A small gearmotor swings a finger link on a hand exoskeleton. This part holds the motor and ties it to the printed seat below. Twenty a year.

Origin on the motor's axis, which is y; z points away from the seat. Sizes in mm.

- Gearmotor: 14 diameter, mounting face at y = 12.5, facing −y. Pilot 6 × 2, two M2 threads 4.5 deep at x = ±5.5, 3 mm shaft.
- Hub on the shaft: 16 diameter, from y = −9 to 9. It turns, and is put in from −y with its far axle already fitted.
- A bearing cheek, 17 wide, closes that side with its inner face at y = −9.5 (−10.5 below z = −15). It has holes for two M2 screws at x = ±5.5 and a 2 mm dowel at x = 0, all at z = −17.
- Seat: plane z = −19. Two M3 screws come up at (±4.5, 4), and there is a dowel hole at (0, 17).
- Torque: 0.48 Nm at stall.

The motor's pilot must stay true to the base and to the cheek's holes, or the shaft binds between its two supports. I mill flange and base from one piece of 6061, and cut the pilot and the cheek's holes from one zero.

The flange is 18 mm round and 3 mm thick, with its inner face 0.5 mm from the hub. No screw head fits in that gap, so the motor's screws are countersunk. The flange stands on a neck 10 mm wide. Stall torque bends it by 6 × 480 / (3 × 10²) = 9.6 MPa, which is little for this alloy, and 3.2 mm fillets ease its corners.

The base is 4 mm thick, 17 mm wide and 33.5 mm long. That is enough for M3 threads from below and for M2 threads in its end. Its top lies 7 mm under the hub. The side toward the cheek is left open, so the hub slides in along the axis.

The model, in CadQuery:

```python
"""Drive frame."""

import cadquery as cq

LEAD = 0.3  # lead-in chamfers
DOWEL_D, DOWEL_L, DOWEL_LEAD = 2, 6, 0.2
DOWEL_HOLE = DOWEL_D + 0.03  # room for the retaining compound that holds a dowel
M2_CLEAR = 2.2
MOTOR_PILOT_D = 6
MOTOR_SCREW_R = 5.5
MOTOR_SINK_D = 4.5  # ISO 10642 M2
AXIS_HEIGHT, BASE_T, FRAME_W, FRAME_FOOT = 19, 4, 17, 23
HUB_W = 18
HUB_GAP = 0.5
FLANGE_D, FLANGE_T, FLANGE_NECK, FLANGE_BLEND = 18, 3, 10, 3.2
FLANGE_IN = HUB_W / 2 + HUB_GAP
MOTOR_FACE = FLANGE_IN + FLANGE_T
BASE_TOP = BASE_T - AXIS_HEIGHT
SUPPORT_LEDGE = 1
BASE_END = -FLANGE_IN - SUPPORT_LEDGE
SUPPORT_SCREW_X, SUPPORT_SCREW_Z, SUPPORT_THREAD_L = 5.5, BASE_TOP - BASE_T / 2, 6
FRAME_SCREWS = [(-4.5, 4), (4.5, 4)]
FRAME_DOWEL = (0, 17)


def block(width, ys, height):
    """A box standing on the frame's underside, centred in x, between two values of y."""
    return cq.Workplane("XY", origin=(0, ys[0], -AXIS_HEIGHT)).box(
        width, ys[1] - ys[0], height, centered=(True, False, False)
    )


def drilling(x, d, depth, lead=0):
    """A drill's pointed hole into the end of the base, with a lead-in at its mouth if asked."""
    mouth = [(d / 2 + lead, 0)] if lead else []
    return (
        cq.Workplane("XY", origin=(x, BASE_END, SUPPORT_SCREW_Z))
        .polyline([(0, 0), *mouth, (d / 2, lead), (d / 2, depth), (0, depth + 0.3 * d)])
        .close()
        .revolve(360, (0, 0), (0, 1))
    )


flange = (
    cq.Workplane("XZ", origin=(0, MOTOR_FACE, 0))
    .circle(FLANGE_D / 2)
    .extrude(FLANGE_T)
    .union(block(FLANGE_NECK, (FLANGE_IN, MOTOR_FACE), AXIS_HEIGHT))
    .union(block(FRAME_W, (FLANGE_IN, MOTOR_FACE), BASE_T))
    .edges("|Y")
    .filter(lambda e: abs(abs(e.Center().x) - FLANGE_NECK / 2) < 0.01)
    .fillet(FLANGE_BLEND)
)

frame = flange.union(block(FRAME_W, (BASE_END, FRAME_FOOT), BASE_T))

# motor pilot and screws
frame = (
    frame.copyWorkplane(cq.Workplane("ZX", origin=(0, MOTOR_FACE, 0)))
    .pushPoints([(0, 0)])
    .cskHole(MOTOR_PILOT_D, MOTOR_PILOT_D + 2 * LEAD, 90)
)
frame = (
    frame.copyWorkplane(cq.Workplane("XZ", origin=(0, FLANGE_IN, 0)))
    .pushPoints([(-MOTOR_SCREW_R, 0), (MOTOR_SCREW_R, 0)])
    .cskHole(M2_CLEAR, MOTOR_SINK_D, 90)
)

# support screws and dowel
for side in (-1, 1):
    frame = frame.cut(drilling(side * SUPPORT_SCREW_X, 2, SUPPORT_THREAD_L + 1))
frame = frame.cut(drilling(0, DOWEL_HOLE, DOWEL_L / 2 + 1, DOWEL_LEAD))

# frame screws and dowel
frame = (
    frame.copyWorkplane(cq.Workplane("XY", origin=(0, 0, BASE_TOP)))
    .pushPoints(FRAME_SCREWS)
    .hole(3)
)
underside = cq.Plane(origin=(*FRAME_DOWEL, -AXIS_HEIGHT), xDir=(1, 0, 0), normal=(0, 0, -1))
frame = (
    frame.copyWorkplane(cq.Workplane(underside))
    .pushPoints([(0, 0)])
    .cskHole(DOWEL_HOLE, DOWEL_HOLE + 2 * DOWEL_LEAD, 90)
)

result = frame
```
